A fixed M6-ended shaft ties the two nylon side rails of a combat robot together. We need what it screws into, inside the left rail. Take the seat in the rail as zero, and measure outward in mm.

An aluminium bush, 11 across, ends at zero in the middle of the seat, and the shaft's thread reaches from there to 3.2. The rail's outer face is at 4.7 and must stay closed, so no tool reaches this part. It enters sideways from the rail's front edge, 16.4 from the shaft's axis, and must not turn while the shaft is tightened or loosened between bouts. A sideways blow on the rail's top pulls on the shaft with up to about 220 N. The pull has to go into the nylon, not the bush. Four a year.

No tool can hold it, so its own shape must: a plain hexagon whose flats are held by the walls of a slot in the rail.

A common M6 nut is 10 mm across flats, less than the 11 mm bush, and would pull on the bush instead of the rail. This one is 14 mm across flats. Round the bush it keeps 170 − 95 = 75 mm² on the nylon, so 220 N press with only 3 MPa.

It is 3.2 mm high, which uses all of the shaft's thread and leaves 1.5 mm to the rail's outer face for play and a closed skin. That is about three turns of thread, so it is made of steel, which also stands repeated use better than aluminium. Free-cutting hexagon bar already has the flats; the nut is drilled, tapped and parted from it, and its second face turned.

The part in build123d (millimetres):

```python
"""Shaft nut. Wider than the bush, so that it bears on the rail."""

from build123d import *

SHAFT_THREAD = 6
SHAFT_NUT = (14, 3.2)  # flats, height


def outline(points, plane=Plane.XZ):
    with BuildSketch(plane) as sketch:
        with BuildLine():
            Polyline(*points, close=True)
        make_face()
    return sketch.sketch


def turned(points, mode=Mode.ADD):
    """A body of revolution about Z through points (r, z)."""
    revolve(outline(points), Axis.Z, mode=mode)


def hex_nut(d, flats, height, collar=0):
    """With a collar it is a locknut."""
    with BuildPart() as nut:
        with BuildSketch():
            RegularPolygon(flats / 2, 6, major_radius=False)
        extrude(amount=height)
        if collar:
            turned([(0, height), (0.47 * flats, height), (0.4 * flats, height + collar), (0, height + collar)])
        Hole(d / 2)
    return nut.part


result = hex_nut(SHAFT_THREAD, *SHAFT_NUT)
```
